Design the sheet for the stator core of a four-pole, 60 Hz induction motor. The stack is 52 mm long.

All sizes are from the motor axis. The rotor is 44.4 mm in diameter and runs with a 0.3 mm air gap, where the field peaks at 0.68 T. An aluminium frame, bored 80 H7, is shrunk on hot and must be tight on every cold stack. A 2 mm pin comes in radially through the frame, its tip at radius 38.3, and keeps the core from turning.

Two windings lie a quarter of an electrical turn apart. The fullest slot holds 100 turns of 0.475 mm wire plus insulation, fed in from the bore. Duty is continuous, so core loss matters. Volume: 8,000 motors a year.

Continuous duty calls for electrical steel. M400-50A at 0.5 mm makes the stack from 104 sheets, 832,000 a year, so a progressive die punches them. The strip's own coat insulates each from the next.

Twenty-four slots give six to a pole; three slots on is then exactly a quarter of an electrical turn. Teeth are 2.6 mm wide with parallel sides and carry 0.68 × 5.89/2.6 = 1.54 T. The yoke behind the slots is 5.5 mm and carries 0.68 × 45/(4 × 5.5) = 1.39 T.

A slot is about 50 mm² with a round bottom. The fullest holds 17.7 mm² of copper, which leaves room for enamel and liners. Its mouth is 1.8 mm wide for the wire.

The outside is 80.09 ±0.05 mm, at least 0.01 mm over the largest bore. A notch 2.4 mm wide and down to radius 37.8 takes the pin. It stands behind a tooth, where the yoke is deepest.

The model, in CadQuery:

```python
"""Stator lamination."""

import math
import cadquery as cq


def polar(radius, angle):
    return (radius * math.cos(math.radians(angle)), radius * math.sin(math.radians(angle)))


LAM_T = 0.5
STATOR_D = 80
STATOR_BORE = 45
STATOR_PRESS = 0.09
KEY_NOTCH_W, KEY_NOTCH_R, KEY_NOTCH_ANGLE = 2.4, 39, 45  # clocks the stack in the winder and in the press, and takes the stator pin
SLOTS, TOOTH_W, SLOT_MOUTH, SLOT_TOP, SLOT_BOTTOM = 24, 2.6, 1.8, 23.5, 34.5
SLOT_PITCH = 360 / SLOTS
SLOT_CENTRE = (SLOT_BOTTOM + TOOTH_W / 2) / (1 + math.sin(math.radians(SLOT_PITCH / 2)))  # of its round bottom
SLOT_R = SLOT_BOTTOM - SLOT_CENTRE


def tan(degrees):
    return math.tan(math.radians(degrees))


def slot_half_width(x, inset=0.0):
    """Half a slot's width at this distance from the axis; the teeth between the slots have parallel sides."""
    return x * tan(SLOT_PITCH / 2) - (TOOTH_W / 2 + inset) / math.cos(math.radians(SLOT_PITCH / 2))


def slot_outline(top, inset=0.0):
    """The slot on +X from this distance outward, this much smaller all round."""
    corner = (top, slot_half_width(top, inset))
    dx, dy = polar(SLOT_R - inset, 90 + SLOT_PITCH / 2)
    tangent = (SLOT_CENTRE + dx, dy)
    return (
        cq.Workplane("XY")
        .moveTo(*tangent)
        .lineTo(*corner)
        .lineTo(top, -corner[1])
        .lineTo(tangent[0], -tangent[1])
        .threePointArc((SLOT_BOTTOM - inset, 0), tangent)
        .close()
    )


SLOT_ANGLES = [(k + 0.5) * SLOT_PITCH for k in range(SLOTS)]

lamination = (
    cq.Workplane("XY")
    .circle((STATOR_D + STATOR_PRESS) / 2)
    .circle(STATOR_BORE / 2)
    .extrude(LAM_T)
)

key_notch = (
    cq.Workplane("XY")
    .pushPoints([polar(STATOR_D / 2, KEY_NOTCH_ANGLE)])
    .slot2D(2 * (STATOR_D / 2 - KEY_NOTCH_R) + KEY_NOTCH_W, KEY_NOTCH_W, KEY_NOTCH_ANGLE)
    .extrude(LAM_T)
)
lamination = lamination.cut(key_notch)

mouth = cq.Workplane("XY").box(SLOT_CENTRE, SLOT_MOUTH, LAM_T, centered=(False, True, False))
slot = slot_outline(SLOT_TOP).extrude(LAM_T).union(mouth)
for angle in SLOT_ANGLES:
    lamination = lamination.cut(slot.rotate((0, 0, 0), (0, 0, 1), angle))

result = lamination
```
